- Clamps a flared PFA tube onto the nose of a chemical fitting, by gloved hand, and holds it there. Positions are measured along the axis from the nose's tip.
- Nose: 45° bevel, 10.6 mm across at the tip and 13.8 mm across 1.6 mm behind it.
- Male thread on the fitting: 3/4-20 UNEF, from 13.5 to 29 mm behind the tip.
- Tube: 12.70 ±0.10 mm outside, 1.57 mm wall, squeezed by about 14% when sealed. Its flare lies over the nose, 16.9 mm outside and up to 17.1 mm at the open end, which reaches 11.6 mm behind the tip.
- Load: up to 1.5 N·m, giving 460 N along the axis. At least one more turn must remain for retightening.
- Room: 30 mm across, and 11.5 mm beyond the tip.
- Acid splashes and fumes; up to 175 °C.
- 60,000 a year.

The flare has to enter through the thread, whose minor diameter is about 17.7 mm. Behind the thread I put a pocket 17.5 mm across at its inner end, which keeps the flare on the nose with about 0.3 mm a side to spare. A 0.7 mm chamfer at 45° then presses the tube against the bevel. The hole behind it is 13.2 mm and slides over the largest tube.

PFA withstands the fumes and the heat. At 60,000 a year I injection mould it on an unscrewing core. Thread, pocket, chamfer and hole all come from that one core, so they share an axis.

The end wall is 4.5 mm thick; 460 N shears it at the chamfer's outer edge at 460/(π × 14.7 × 4.5) = 2.2 MPa. Eight ribs bring the 25 mm barrel to 27.2 mm, inside the 30 mm room. They give the fingers a hold and stop the nut turning while the core backs out.

The part in CadQuery (millimetres):

```python
"""Nut. Lengths run along z from its threaded mouth to the end where the tube leaves.

With the tube sealed, the nose's tip lies at about z = 25.6.
"""

import cadquery as cq
from math import radians, sqrt, tan

THREAD_D = 19.05
RUN_OUT = 0.8  # chamfer at a thread's end
DRAFT = 0.5
SLOPE = tan(radians(DRAFT))
NUT_D, NUT_L, EDGE_R = 25, 30, 1.5
RIBS, RIB_D, RIB_W = 8, 27.2, 5.6
RIB_FROM, RIB_TO = 2.8, 24.2  # the crest; both ends slope at 45 degrees
RIB_R = 0.5
LEAD_IN = 0.4  # chamfer at both mouths
NUT_THREAD_TO = 18
POCKET_D, POCKET_TO, POCKET_R = 17.5, 25.5, 1  # keeps the flare on the nose
HOLE_D = 13.2  # at its narrowest; slides on 1/2 in tube, 12.7 +-0.1
RING = 0.7  # the chamfer that clamps the tube on the nose's bevel
RING_D = HOLE_D + 2 * (NUT_L - LEAD_IN - POCKET_TO - RING) * SLOPE  # where the hole meets the ring


def grip_rib():
    """One rib on +x; its foot sinks into the nut's barrel."""
    foot = (NUT_D + THREAD_D) / 4
    crest = RIB_D / 2
    corner = sqrt(crest**2 - (RIB_W / 2) ** 2)
    section = (
        cq.Sketch()
        .segment((foot, -RIB_W / 2), (corner, -RIB_W / 2))
        .arc((corner, -RIB_W / 2), (crest, 0), (corner, RIB_W / 2))
        .segment((corner, RIB_W / 2), (foot, RIB_W / 2))
        .close()
        .assemble()
        .vertices(">X")
        .fillet(RIB_R)
        .reset()
    )
    rib = (
        cq.Workplane("XY", origin=(0, 0, RIB_TO))
        .placeSketch(section)
        .extrude(RIB_TO, both=True, taper=DRAFT)
    )
    # Bevelled ends
    bevels = (
        cq.Workplane("YZ")
        .polyline([(crest - RIB_FROM, 0), (crest + 1, RIB_FROM + 1), (crest + 1, RIB_TO - 1),
                   (crest - RIB_FROM, RIB_TO + RIB_FROM)])
        .close()
        .revolve(360, (0, 0, 0), (0, 1, 0))
    )
    return rib.intersect(bevels)


mouth_edge = (NUT_D / 2 - RIB_TO * SLOPE, 0)
end_edge = (NUT_D / 2 - (NUT_L - RIB_TO) * SLOPE, NUT_L)
pocket_start = (POCKET_D / 2 + (POCKET_TO - NUT_THREAD_TO) * SLOPE, NUT_THREAD_TO + RUN_OUT)
pocket_end = (POCKET_D / 2, POCKET_TO)

# Barrel, drafted both ways from where the rib crests end
nut = (
    cq.Workplane("XZ")
    .polyline([(0, 0), mouth_edge, (NUT_D / 2, RIB_TO), end_edge, (0, NUT_L)])
    .close()
    .revolve(360, (0, 0, 0), (0, 1, 0))
    .faces("<Z or >Z")
    .edges()
    .fillet(EDGE_R)
)
rib = grip_rib()
for i in range(RIBS):
    nut = nut.union(rib.rotate((0, 0, 0), (0, 0, 1), i * 360 / RIBS))

# Thread, flare pocket, clamping ring and tube hole
inside = (
    cq.Sketch()
    .polygon([(0, 0), (THREAD_D / 2 + LEAD_IN, 0), (THREAD_D / 2, LEAD_IN), (THREAD_D / 2, NUT_THREAD_TO),
              pocket_start, pocket_end, (RING_D / 2 + RING, POCKET_TO), (RING_D / 2, POCKET_TO + RING),
              (HOLE_D / 2, NUT_L - LEAD_IN), (HOLE_D / 2 + LEAD_IN, NUT_L), (0, NUT_L), (0, 0)])
    .vertices(cq.selectors.NearestToPointSelector((*pocket_end, 0)))
    .fillet(POCKET_R)
    .reset()
)
nut = nut.cut(cq.Workplane("XZ").placeSketch(inside).revolve(360, (0, 0, 0), (0, 1, 0)))

result = nut
```
